Two of these halves close round the joint between two rubber housings of a submersible fuse canister, keep a 1.5 mm snap barb in its groove and earth both conductive surfaces. Along the canister's axis, each housing offers a rubber land 15 mm wide and about 117 mm across, one from 0 to 15 mm and the other from 96 to 111 mm, with lower rubber between them. M6 screws draw the halves together, one of them also holds an earth lug, a mounting foot is attached under the lower half, the mounting face lies 70 mm below the axis, and 3,000 halves are needed a year.

Wet vaults and a bare earth contact point to stainless steel, and 3 mm 304 sheet can be laser cut, rolled and bent without a die.

The shell is 111 mm wide, so one piece spans both lands. Its inner radius is 57.4 mm, which squeezes a 58.6 mm land by 1.2 mm. Each half wraps only 158 degrees, and the flat ears stand 6 mm apart when the clamp is up. That gap lets the screws follow the rubber if it settles.

I keep ears only at the ends, 19 mm wide, directly beside the lands that need the force. The sheet between them is cut away. Their 6.6 mm holes lie 73 mm from the axis, about 10 mm outside the bend, so a 10.5 mm screw head sits flat. Bends have an inner radius of 3 mm, one sheet thickness, and the ears' outer corners are rounded to 2 mm.

CAD program (FreeCAD, mm):

```python
"""Clamp half."""

import FreeCAD as App
import Part
from FreeCAD import Vector
from math import cos, radians, sin

body_land_r = 58.6
clamp_squeeze = 1.2
thick, corner_r = 3, 2
clamp_width = 111
clamp_r = body_land_r - clamp_squeeze
clamp_wrap = 158
ear_width, ear_reach, ear_hole_y, ear_hole = 19, 82, 73, 6.6
ear_angle, ear_gap = clamp_wrap / 2, 6  # the gap lets the screws take up the rubber
ear_top = ear_gap / 2 + thick
ear_drop = ((clamp_r + 2 * thick) * cos(radians(ear_angle)) - ear_top - thick) / sin(radians(ear_angle))
ear_xs = (ear_width / 2, clamp_width - ear_width / 2)

middle = clamp_r + thick / 2
a = radians(ear_angle)


def directions(side):
    """Radial and downward directions at the end of the roll, side is 1 or -1."""
    return Vector(0, side * sin(a), cos(a)), Vector(0, side * cos(a), -sin(a))


def skin(r, ear_z):
    """One face line of the bent sheet, in order from the -y ear tip to the +y ear tip."""
    roll = Part.Arc(directions(-1)[0] * r, Vector(0, 0, r), directions(1)[0] * r).toShape()
    bend_r = middle + 1.5 * thick - r
    ears = []
    for side in (-1, 1):
        out, down = directions(side)
        start = out * r
        drop = start + down * ear_drop
        centre = drop + out * bend_r
        bend_mid = centre - Vector(0, side * sin(a / 2), cos(a / 2)) * bend_r
        bend_end = Vector(0, centre.y, ear_z)
        ears.append([
            Part.LineSegment(start, drop).toShape(),
            Part.Arc(drop, bend_mid, bend_end).toShape(),
            Part.LineSegment(bend_end, Vector(0, side * ear_reach, ear_z)).toShape(),
        ])
    return ears[0][::-1] + [roll] + ears[1]


tips = [
    Part.LineSegment(Vector(0, y, ear_gap / 2), Vector(0, y, ear_top)).toShape()
    for y in (-ear_reach, ear_reach)
]
inside = skin(clamp_r, ear_gap / 2)
outside = skin(clamp_r + thick, ear_top)
profile = Part.Wire(inside + [tips[1]] + outside[::-1] + [tips[0]])
half = Part.Face(profile).extrude(Vector(clamp_width, 0, 0))

for side in (-1, 1):
    out, down = directions(side)
    drop = Vector(ear_width, 0, 0) + out * middle + down * ear_drop
    reach = out * (1.5 * ear_width)
    depth = down * ear_width
    corners = [drop - reach, drop + reach, drop + reach + depth, drop - reach + depth]
    notch = Part.Face(Part.makePolygon(corners + corners[:1]))
    half = half.cut(notch.extrude(Vector(clamp_width - 2 * ear_width, 0, 0)))
half = half.removeSplitter()

uprights = [
    e for e in half.Edges
    if abs(abs(e.CenterOfMass.y) - ear_reach) < 1e-4 and abs(e.Length - thick) < 1e-4
]
half = half.makeFillet(corner_r, uprights)

for x in ear_xs:
    for y in (-ear_hole_y, ear_hole_y):
        half = half.cut(Part.makeCylinder(ear_hole / 2, ear_top + thick, Vector(x, y, 0)))

result = half
Part.show(result)
```
